- Job: covers the dust bin of a round robot vacuum. The user lifts its rear edge, and it must stay open alone.
- Datum: robot's centre on the floor; x right, y forward, z up; mm.
- Fixed panel ahead: edge at y 60.5, from z 76 to 78, chamfered 0.4 on top. The lid lies level with it.
- Support: shell ring of radius 144 to 145.7, top at z 76, which ends at y 5. Ahead of y 13 the bumper's inner edge, of radius 146 with its top at z 75.6, lies under the lid's rim and moves 4 back. The deck inside is at z 74.
- Hinge: two 2 x 28 pins along x at y 74, z 70, centred on x ±95.5, under the panel. Deck slots there are 17.6 wide, from y 46.5 to 80, free down to z 44. Troughs of that width run back to y -22, with floors at z 68.2.
- Stops on the panel allow 100 degrees.
- Bin cover reaches z 75.9, within x ±76 and y -80 to 43.
- Trim strip 256 x 5 x 1.2 along the front edge, on five 1.8 pegs.
- Deck magnets 6 x 1.5, flush, at (±45, -125).
- Visible gloss surface; 100,000 a year.

The hinge lies under a fixed panel, so the lid needs arms that pass below the panel's edge. Two goosenecks do this, curving round the pins at radii of 17 to 25 mm. The front edge is at y 59.4. As it swings, its lower corner passes about 0.3 mm clear of the panel's chamfered top edge. At 100 degrees the lid's weight lies ahead of the pins and holds it open.

ABS is moulded with the polished cavity on top. Each neck is a 2.2 mm web with five fins, which avoids a solid 8 mm section. Three stout fins would be 2.9 to 3.5 mm thick where they meet the 2 mm plate. The limit there is about 1.2, which even ribs of 1.4 exceed, and sink marks would show in the gloss behind the strip. So fins and ribs are 1.2 mm thick at the plate, and the web meets it under the strip. The fins are set in from the neck's sloping sides, which would pare the outer ones away. Draft alone would thin them to 0.55 mm at the neck's lowest point, so ahead of y 56, where they hang out of sight under the web, they are at least 1.0 mm thick.

A push of 10 N on the open lid's rear edge, against the stops, bends each neck with 10 x 219 / 2 = 1100 N mm. Where they join the plate, the five fins alone have a section modulus of 5 x 1.2 x 7.1² / 6 = 50 mm³, so the stress is 22 MPa; ABS yields at about 40. Side slides core the pin holes.

The plate is 2 mm thick. Three ribs behind each neck run down into the deck's troughs and spread the hinge load. Other ribs stay clear of the bin cover.

The strip lies in a recess 1.1 deep. Its middle peg locates it, and the others have slots. Magnets sit 0.5 mm above those in the deck. The rear edge rises 1 mm over a 28 mm width for a finger.

The part in CadQuery (millimetres):

```python
"""Lid."""

import math
import cadquery as cq

SIDES = (1, -1)  # right, left
DRAFT = 0.6  # degrees, of moulded walls
SHUT = 3.0  # degrees, of notches and slots, along whose edges the mould's halves shut on each other
PIN_D = 2.0  # centre-grooved hinge pins, pressed into the necks
HEIGHT = 78.0
TOP_R, TOP_T = 147.0, 2.0
TOP_Z = HEIGHT - TOP_T
DECK_Z = 74.0
SEAM, SEAM_GAP = 60.0, 1.0
STRIP_L, STRIP_W, STRIP_T, STRIP_TAPER = 256.0, 5.0, 1.1, 18.0
STRIP_PEGS, STRIP_PLAY = (-115, -60, 0, 60, 115), 0.5  # the middle peg locates it; the others lie in slots
LIP_W, LIP_TOP_W, LIP_L, LIP_RISE, LIP_BACK = 28.0, 20.0, 16.0, 1.0, 1.6
FLANGE_R = TOP_R - 1
HINGE_X, HINGE_Y, HINGE_Z, HINGE_W = 95.5, 74.0, 70.0, 17.0
NECK_R = 17.0
NECK_T = 8.0
NECK_WEB = 2.2  # it meets the plate under the strip
NECK_FIN, NECK_FOOT = 1.2, 1.0  # thickness of fins and ribs at the plate, where thicker ones leave sink marks; of the fins' feet ahead of the step
NECK_FINS, NECK_STEP = (-6.2, -3.1, 0.0, 3.1, 6.2), 56.0  # x from the neck's middle; y from where the fins hang out of sight under the web
LEG_Y = 5.4
KNUCKLE = 4.4
LID_RIBS = NECK_FINS[::2]  # in line with fins
LID_RIB_Z = 68.6
LID_RIB_END = -20.0
MAGNET_D, MAGNET_T = 6.0, 1.5
MAGNETS = [(s * 45.0, -125.0) for s in SIDES]
WELL_X = 79.0


def tan(degrees):
    return math.tan(math.radians(degrees))


def spun(profile):
    """An (r, z) profile revolved about z."""
    return cq.Workplane("XZ").polyline(profile).close().revolve(360, (0, 0, 0), (0, 1, 0))


def block(x0, x1, y0, y1, z0, z1, draft=DRAFT):
    """A rib, pad or pocket with its root at z0, narrowing by the draft towards z1."""
    return (
        cq.Workplane("XY", origin=((x0 + x1) / 2, (y0 + y1) / 2, z0))
        .rect(x1 - x0, y1 - y0)
        .extrude(z1 - z0, taper=draft)
    )


def strip_pocket(margin=0.0):
    """The seat of the silver strip: straight at the seam, its rear edge sweeping up to the tips."""
    front, tip = SEAM - SEAM_GAP / 2 + 0.1 + 5 * margin, STRIP_L / 2 + 4 * margin
    rear, knee = SEAM - STRIP_W - 0.4 - margin, STRIP_L / 2 - STRIP_TAPER
    return (
        cq.Workplane("XY", origin=(0, 0, HEIGHT - STRIP_T))
        .moveTo(-tip, front)
        .lineTo(tip, front)
        .lineTo(tip, SEAM - 1.6)
        .bezier([(tip - 3, rear), (knee, rear)], includeCurrent=True)
        .lineTo(-knee, rear)
        .bezier([(-tip + 3, rear), (-tip, SEAM - 1.6)], includeCurrent=True)
        .close()
        .extrude(STRIP_T)
    )


def neck_room(side):
    """The drafted room of one gooseneck."""
    x = side * HINGE_X
    return block(x - HINGE_W / 2, x + HINGE_W / 2, HINGE_Y - 35, HINGE_Y + LEG_Y, TOP_Z, HINGE_Z - 30, SHUT)


def neck_notch(side):
    """The notch in the lid's edge above a gooseneck, widening upwards."""
    x, grow = side * HINGE_X, TOP_T * tan(SHUT)
    half = HINGE_W / 2 + grow
    return block(x - half, x + half, HINGE_Y - NECK_R - 0.1 - grow, HINGE_Y + LEG_Y + grow, HEIGHT, TOP_Z, SHUT)


def finger_ramp(z):
    """The wedge by which the lid's rear edge lifts above the level z."""
    rows = (
        (-TOP_R - 1, LIP_W / 2 + 1.5, LIP_TOP_W / 2, LIP_RISE + 0.15),
        (-TOP_R + LIP_L, LIP_TOP_W / 2 + 1, LIP_TOP_W / 2, -0.02),
    )
    wires = [
        cq.Wire.makePolygon(
            [cq.Vector(*p) for p in ((-foot, y, z - 0.1), (foot, y, z - 0.1), (top, y, z + rise), (-top, y, z + rise))],
            close=True,
        )
        for y, foot, top, rise in rows
    ]
    return cq.Workplane(obj=cq.Solid.makeLoft(wires, True))


front, outer = SEAM - SEAM_GAP / 2 - 0.1, NECK_R + NECK_T


def hinge_plane(side):
    """The (y, z) plane about the hinge's axis, at the left of a gooseneck."""
    return cq.Workplane("YZ", origin=(side * HINGE_X - HINGE_W, HINGE_Y, HINGE_Z))


def hinge_bar(side, points):
    """A polygon about the hinge's axis, extruded along it."""
    return hinge_plane(side).polyline(points).close().extrude(2 * HINGE_W)


def neck(side):
    return (
        hinge_plane(side).circle(outer).circle(NECK_R).extrude(2 * HINGE_W)
        .intersect(hinge_bar(side, [(-outer, -outer), (LEG_Y + 1, -outer), (LEG_Y + 1, 0), (-outer, 0)]))
        .union(hinge_bar(side, [(-outer, 0), (-NECK_R, 0), (-NECK_R - 0.1, TOP_Z - HINGE_Z), (-outer - 1.5, TOP_Z - HINGE_Z)]))
        .union(hinge_bar(side, [(-KNUCKLE / 2 - 0.2, -NECK_R - 1), (LEG_Y + 1, -NECK_R - 1), (LEG_Y + 1, -9), (KNUCKLE / 2, 1), (1, 2.2), (-1, 2.2), (-KNUCKLE / 2, 1)]))
    )


def web(side):
    """What stays between the neck's five fins."""
    return (
        hinge_plane(side).circle(NECK_R + NECK_WEB).extrude(2 * HINGE_W)
        .intersect(hinge_bar(side, [(-outer, -outer), (1, -outer), (1, 0), (-outer, 0)]))
        .union(hinge_bar(side, [(-NECK_R - NECK_WEB, 0), (1, 0), (1, 10), (-NECK_R - NECK_WEB - 0.3, 10)]))
        .union(hinge_bar(side, [(0.8, -NECK_R - NECK_WEB), (1.2, -8), (LEG_Y + 2, -8), (LEG_Y + 2, 10), (0.8, 10)]))
    )


rib = (
    cq.Workplane("YZ", origin=(-200, 0, 0))
    .polyline([(LID_RIB_END, TOP_Z), (LID_RIB_END, TOP_Z - 1), (HINGE_Y - outer - 12, LID_RIB_Z), (HINGE_Y - outer + 2, LID_RIB_Z), (HINGE_Y - outer + 2, TOP_Z)])
    .close()
    .extrude(400)
)

lid = (
    cq.Workplane("XY", origin=(0, 0, TOP_Z))
    .circle(TOP_R)
    .extrude(TOP_T)
    .faces(">Z")
    .edges()
    .chamfer(0.5)
    .intersect(block(-200, 200, -200, front, TOP_Z - 1, HEIGHT + 1, 0))
)

# finger lip with its arrow
arrow = (
    cq.Workplane("XY", origin=(0, 0, HEIGHT))
    .polyline([(-2.2, -TOP_R + 5.6), (2.2, -TOP_R + 5.6), (0, -TOP_R + 9.2)])
    .close()
    .extrude(LIP_RISE + 0.05)
)
lid = (
    lid.union(finger_ramp(HEIGHT).intersect(cq.Workplane("XY").circle(TOP_R - 0.5).extrude(2 * HEIGHT)))
    .cut(finger_ramp(TOP_Z))
    .cut(block(-30, 30, -TOP_R - 5, -TOP_R + LIP_BACK, TOP_Z - 1, HEIGHT + 2, 0))
    .union(arrow)
)

# ribs and magnet seats
rib_z = DECK_Z + 0.3
ribs = (
    cq.Workplane("XY", origin=(0, 0, TOP_Z))
    .circle(FLANGE_R - 6)
    .circle(FLANGE_R - 7.2)
    .extrude(rib_z - TOP_Z)
    .intersect(block(-200, 200, -200, SEAM - 10, rib_z - 1, TOP_Z + 1, 0))
    .cut(block(-LIP_W, LIP_W, -200, 0, rib_z - 1, TOP_Z + 1, 0))
    .union(block(-130, 130, SEAM - 11.2, SEAM - 10, TOP_Z, rib_z, 0))
)
for s in SIDES:
    ribs = ribs.union(block(s * HINGE_X - 0.5, s * HINGE_X + 0.5, -101.5, SEAM - 10.5, TOP_Z, rib_z, 0))  # runs on inside the neck's middle rib
lid = lid.union(ribs)
lid = lid.union(block(-WELL_X, WELL_X, SEAM - 7, SEAM - 1.6, TOP_Z, TOP_Z - STRIP_T))  # keeps the wall 2 thick under the strip between the necks; 0.9 is left beyond

seat_r, bore_r, seat_z = (MAGNET_D + 2.6) / 2, (MAGNET_D + 0.1) / 2, TOP_Z - MAGNET_T
seat = spun([(0, TOP_Z), (seat_r, TOP_Z), (seat_r - MAGNET_T * tan(DRAFT), seat_z), (0, seat_z)])
bore = spun([(0, seat_z), (bore_r + 0.2, seat_z), (bore_r, seat_z + 0.2), (bore_r, TOP_Z), (0, TOP_Z)])
for x, y in MAGNETS:
    lid = lid.union(seat.translate((x, y, 0))).cut(bore.translate((x, y, 0)))

# goosenecks, each under a notch that the strip hides
for s in SIDES:
    arm, kept = neck(s).intersect(neck_room(s)), web(s)
    # pockets between the fins and outside them, narrower ahead of the step; thin and thick are half a fin at their foot
    foot, rows = HINGE_Z - outer - 1, [s * HINGE_X + x for x in (-HINGE_W, *NECK_FINS, HINGE_W)]
    thin, thick = NECK_FIN / 2 - (TOP_Z - foot) * tan(DRAFT), NECK_FOOT / 2
    for a, b in zip(rows, rows[1:]):
        pocket = block(a + thin, b - thin, 0, NECK_STEP, foot, TOP_Z + 1).union(
            block(a + thick, b - thick, NECK_STEP - 5, 100, foot, TOP_Z + 1)
        )
        arm = arm.cut(pocket.cut(kept))
    lid = lid.union(arm)
    for x in LID_RIBS:
        middle = s * HINGE_X + x
        lid = lid.union(rib.intersect(block(middle - NECK_FIN / 2, middle + NECK_FIN / 2, -100, 100, TOP_Z, LID_RIB_Z)))
    lid = lid.cut(neck_notch(s))

for s in SIDES:
    pin = (
        cq.Workplane("YZ", origin=(s * (HINGE_X - HINGE_W), HINGE_Y, HINGE_Z))
        .circle(PIN_D / 2 - 0.015)
        .extrude(s * 100)
    )
    lid = lid.cut(pin)

lid = lid.cut(strip_pocket(0.1))
grow = TOP_T * tan(3)  # the peg holes widen upwards
for x in STRIP_PEGS:
    half = 0.95 + STRIP_PLAY * bool(x)
    mouth = cq.Sketch().rect(2 * (half + grow), 1.9 + 2 * grow).vertices().fillet(0.8 + grow)
    lid = lid.cut(
        cq.Workplane("XY", origin=(x, SEAM - 3.2, HEIGHT - STRIP_T))
        .placeSketch(mouth)
        .extrude(-TOP_T, taper=3)
    )

result = lid
```
